- The last stiff link of a figure's swinging tail. It holds the foam tip.
- Datum: the upright 10 mm pin at its front; distances run rearward.
- Fork: two lugs of the link ahead, 25.4 mm apart. That link's tube ends 20 mm ahead of the pin.
- Bearings: two bought flanged plastic bushes with a 12 mm press seat and an 18 x 1 mm flange, one from above and one from below.
- Swing: up to 8° each way.
- A steel lever is welded underneath, from 16 to 42 mm.
- A foam-holding ring on a cut plate sits at 95 mm. The foam tip has room for this part up to 192 mm.
- Load: 50 N sideways at the tail's end, 360 mm back.
- Damp. 30 needed yearly.

Between the lugs there is 25.4 mm, of which the bush flanges take 2 mm. A 22.2 mm square tube fits with 1.2 mm of play in all, and its flat sides suit both the flanges and the welded lever.

Behind the lever the side load bends the tube with 50 N x 318 mm = 16 N m. A 1.6 mm wall, with the tube's rounded corners, gives 796 mm³ and 20 MPa in S235.

The tube is sawn to 205 mm. It starts 15 mm ahead of the pin. At 8° its front corner reaches 16.4 mm, which clears the next tube by 3.6 mm. It ends 190 mm behind the pin, so the foam is held well beyond the ring. The 12 mm seat is reamed through both walls after welding, because the heat would pull it out of line.

The model, in FreeCAD:

```python
"""Fourth vertebra. x runs rearward from the tube's front end, so the pin stands at x = 15; z is up."""

import FreeCAD as App
import Part
from FreeCAD import Vector

TAIL_PINS = (290, 540, 770)  # the pins of the tail's three links, measured rearward from the upright axis on which the whole tail swings
LINK_BUSH = (12, 7, 18, 1)
HUB_CLEAR = 22
VERTEBRAE = [(31.75, 190, 72), (28.575, 440, 57), (25.4, 670, 44), (22.225, 865, 28)]  # tube, place and outside radius of its hoop
VERTEBRA_WALLS, VERTEBRA_END, VERTEBRA_LEAD, VERTEBRA_GAP = (2, 2.5, 2, 1.6), 960, 15, 20


def rounded_bar(size, radius, length):
    bar = Part.makeBox(length, size, size, Vector(0, -size / 2, -size / 2))
    return bar.makeFillet(radius, [e for e in bar.Edges if e.BoundBox.XLength > length / 2])


def sawn(size, wall, length):
    """Square tube along x from 0."""
    return rounded_bar(size, wall + 1, length).cut(rounded_bar(size - 2 * wall, 1, length))


def vertebra_span(link):
    return (HUB_CLEAR if link == 0 else TAIL_PINS[link - 1] - VERTEBRA_LEAD), (VERTEBRA_END if link == len(TAIL_PINS) else TAIL_PINS[link] - VERTEBRA_GAP)


link = 3

size = VERTEBRAE[link][0]
start, end = vertebra_span(link)
tube = sawn(size, VERTEBRA_WALLS[link], end - start)
if link:
    tube = tube.cut(Part.makeCylinder(LINK_BUSH[0] / 2, 2 * size, Vector(VERTEBRA_LEAD, 0, -size)))

result = tube
Part.show(result)
```
